A trampoline kit includes a hand tool for stretching the springs into place. This piece is its working end; a cross handle, a steel rod 10 mm in diameter and 100 mm long, is welded to its other end.

- It catches the open hook at a spring's outer end. That hook is bent from 3.2 mm wire and is about 19 mm wide inside.
- The user pulls outward with about 113 N, drops the spring's hook into a hole on top of the ring tube, and slips the tool out again.
- The ring tube is 42 mm in diameter. The spring's hook bears on the hole's edge, 11 mm inward of the tube's centre line, and the user's knuckles must stay clear of the tube.
- It is used 84 times in an afternoon, then kept in a damp shed.
- 50,000 a year.

Steel wire, 5 mm thick, passes easily through the 19 mm opening in the spring's hook. It is formed off the coil and welded to the handle, and the finished tool is zinc coated.

The end is bent through 135 degrees, not a full half turn, and finishes in a 10 mm straight tip. The tip therefore leans away from the shank. The spring's wire slides in easily and comes off again as soon as the pull is released.

The bend has a 7.5 mm radius on the centre line, 5 mm inside, so the 3.2 mm wire settles at its bottom. The pull is then 7.5 mm off the shank's axis: 113 × 7.5 = 850 N·mm, or about 70 MPa in the wire.

The shank is 140 mm long. The tube's outer side is 32 mm beyond the hole's edge, so about 110 mm is left between tube and handle for the user's hand.

The part in CadQuery (millimetres):

```python
"""Puller hook."""

import math

import cadquery as cq

PULLER_WIRE = 5
PULLER_SHANK = 140
PULLER_BEND = (135, 7.5)
PULLER_TIP = 10

angle, radius = PULLER_BEND
turn = math.radians(angle)

centre_line = (
    cq.Workplane("XY")
    .lineTo(PULLER_SHANK, 0)
    .tangentArcPoint((radius * math.sin(turn), radius * (1 - math.cos(turn))))
    .polarLine(PULLER_TIP, angle)
)

result = cq.Workplane("YZ").circle(PULLER_WIRE / 2).sweep(centre_line)
```
